- A flange motor stands on this plate and slides with it on a 3 mm deck to tension a belt. Datum: the motor's axis at its nominal position; +x points away from the driven column.
- Motor: 15 kg, flange 200 mm across, spigot 130 mm and 3.5 mm deep, four M10 bolts on a 165 mm circle at 45°.
- Travel: 10 mm toward the column, 12 mm away.
- Deck: its opening under the motor is only 72 mm wide. Other openings, to be covered throughout the travel, reach from x = -109 to 93 and y = ±66 relative to the moving motor.
- Tension block below: two M6 threads at x = -77, y = ±12, under the motor's flange.
- Room: the column's foot comes within 137 mm of the axis, the base's end within 108 mm, and the deck is flat to y = ±119.
- Belt pull: allow 400 N at the block.
- Splashed and wiped; 200 a year.

The motor's spigot sets the thickness. It stands 3.5 mm below the flange and would land on the deck round the 72 mm opening. A 5 mm plate with a 130.4 mm hole takes it in and leaves 1.5 mm.

The outline covers the deck's openings at both ends of travel. It runs from x = -121 to 106 and is 216 mm wide, with 25 mm corner cuts. The flange alone reaches only 100 mm and would uncover the block's opening. The plate's edge is unbroken all round: a slit near it would hold splashes against the deck, and leave a narrow strip that catches the cloth and is easily bent.

The block's screws lie under the flange, so they are countersunk flush. Their heads leave 6 mm to the spigot hole, more than the plate's thickness. The motor bolts pass through 11 mm holes.

Stainless 304 needs no paint where the plate slides. It is laser-cut, then countersunk and polished, as its edge stays in view.

The model, in CadQuery:

```python
"""Motor plate."""

import cadquery as cq

CLEAR = {4: 4.5, 5: 5.5, 6: 6.6, 8: 9, 10: 11}
COUNTERSINK = 13.44  # ISO 10642 M6
FLANGE_PCD = 165
PILOT_D = 130
PLATE_T, PLATE_W, PLATE_LEFT, PLATE_RIGHT, PLATE_CUT = 5, 216, -121, 106, 25
BLOCK_X = -77
BLOCK_SPAN = 24

BLOCK_SCREWS = [(BLOCK_X, side * BLOCK_SPAN / 2) for side in (-1, 1)]

result = (
    cq.Workplane("XY")
    .box(PLATE_RIGHT - PLATE_LEFT, PLATE_W, PLATE_T, centered=(True, True, False))
    .translate(((PLATE_LEFT + PLATE_RIGHT) / 2, 0, 0))
    .edges("|Z")
    .chamfer(PLATE_CUT)
    .faces(">Z")
    .workplane(origin=(0, 0, 0))
    .hole(PILOT_D + 0.4)
    .faces(">Z")
    .workplane(origin=(0, 0, 0))
    .polarArray(FLANGE_PCD / 2, 45, 360, 4)
    .hole(CLEAR[10])
    .faces(">Z")
    .workplane(origin=(0, 0, 0))
    .pushPoints(BLOCK_SCREWS)
    .cskHole(CLEAR[6], COUNTERSINK, 90)
)
```
